Design the shaft that joins a robot's last gear to its drive wheel. Datum: inboard face of the inboard bearing, positive outward, in mm.

- Bearings: two 686 (6 mm bore), at 0 to 5 and 17 to 22.
- Gear: acetal, pressed on from the inboard end. Its hub fills -10.6 to -0.2, and a DIN 6799 clip for a 4 mm groove, 0.7 thick, backs it on the inboard side.
- Wheel: nylon hub, pressed on from outside, bore from 23.5 to 32.4, held by an M3x6 screw and a 0.5 mm washer that must clamp on steel, not on plastic.
- The gear case leaves room to -13.

Torque reaches 1.25 N m when the tyre slips. The wheel, 72 mm across and centred at 27.5, carries 44 N and up to 35 N sideways at the floor. The shaft goes in from the wheel's side. Floor dust and damp mopping; 6,000 a year.

Both neighbours are plastic, so torque has to pass by shape, not by friction. I turn the axle from stainless 303, which cuts freely and stands damp floors, and mill two flats at each end, 4.5 mm across. At 1.25 N m the edge pressure is about 46 MPa in the gear and 53 MPa in the wheel's hub. The hub is the weaker one, so its flats run the full 9 mm.

The gear's flats end at -0.2, which sets its depth and leaves 0.2 mm of end play. The clip groove lies inboard of the gear, outside the torque's path. An 8 mm collar, 1.5 mm thick, bears on the outer bearing and gives the wheel its shoulder. The end stands 0.1 mm proud of the hub's seat, so the washer clamps on steel.

The weakest section is at the collar, drilled 2.5 mm for the M3 thread. It sees 35 × 36 + 44 × 4 = 1,436 N mm on about 15.5 mm³, or 93 MPa, well below yield.

CAD program (CadQuery, mm):

```python
"""Axle. z points outward, and the brief's datum, the inboard face of the inboard bearing, lies at z = 89."""

import cadquery as cq

FACES = [3, 3.5, 4, 6.4]  # the last stages bear the 1.25 N m at which a fully laden tyre slips in a bump
GEAR_GAP = 0.4
PLATE_W = 95
GEAR_W = [PLATE_W - sum(face + GEAR_GAP for face in FACES[:k + 1]) for k in range(4)]  # inboard face of each stage's wheel
AXLE_D, AXLE_FLAT, AXLE_FROM_W, AXLE_TO_W, COLLAR_D, COLLAR_L = 6, 2.25, GEAR_W[3], 121.5, 8, 1.5  # two flats at each end
AXLE_CHAMFER, AXLE_THREAD_L, AXLE_DRILL_L = 0.4, 7.5, 9.5
CLIP_W, CLIP_GROOVE_D, CLIP_T = 77.7, 4, 0.7
AXLE_BEARING = (6, 13, 5)
BEARING_W = (89, 106)
HUB_W = BEARING_W[1] + AXLE_BEARING[2] + COLLAR_L
OUTPUT_BOSS_W = BEARING_W[0] - 0.2


def turned(profile):
    """A profile of (radius, z) corners revolved about z."""
    return cq.Workplane("XZ").polyline(profile).close().revolve(360, (0, 0, 0), (0, 1, 0))


r, c = AXLE_D / 2, AXLE_CHAMFER
axle = turned([(0, AXLE_FROM_W), (r - c, AXLE_FROM_W), (r, AXLE_FROM_W + c), (r, CLIP_W - 0.05), (CLIP_GROOVE_D / 2, CLIP_W - 0.05), (CLIP_GROOVE_D / 2, CLIP_W + CLIP_T + 0.05),
               (r, CLIP_W + CLIP_T + 0.05), (r, HUB_W - COLLAR_L), (COLLAR_D / 2, HUB_W - COLLAR_L), (COLLAR_D / 2, HUB_W), (r, HUB_W), (r, AXLE_TO_W - c), (r - c, AXLE_TO_W), (0, AXLE_TO_W)])
for start, end in ((AXLE_FROM_W, OUTPUT_BOSS_W), (HUB_W, AXLE_TO_W)):  # gear and hub are pressed up to the flats' ends
    flats = (
        cq.Workplane("XY", origin=(0, 0, start))
        .rarray(AXLE_D + AXLE_FLAT, 1, 2, 1)
        .rect(AXLE_D - AXLE_FLAT, 2 * AXLE_D)
        .extrude(end - start)
    )
    axle = axle.cut(flats)
axle = axle.faces(">Z").workplane(origin=(0, 0, AXLE_TO_W)).hole(3, AXLE_THREAD_L)  # M3
axle = axle.cut(turned([(0, AXLE_TO_W), (1.25, AXLE_TO_W), (1.25, AXLE_TO_W - AXLE_DRILL_L), (0, AXLE_TO_W - AXLE_DRILL_L - 0.75)]))

result = axle
```
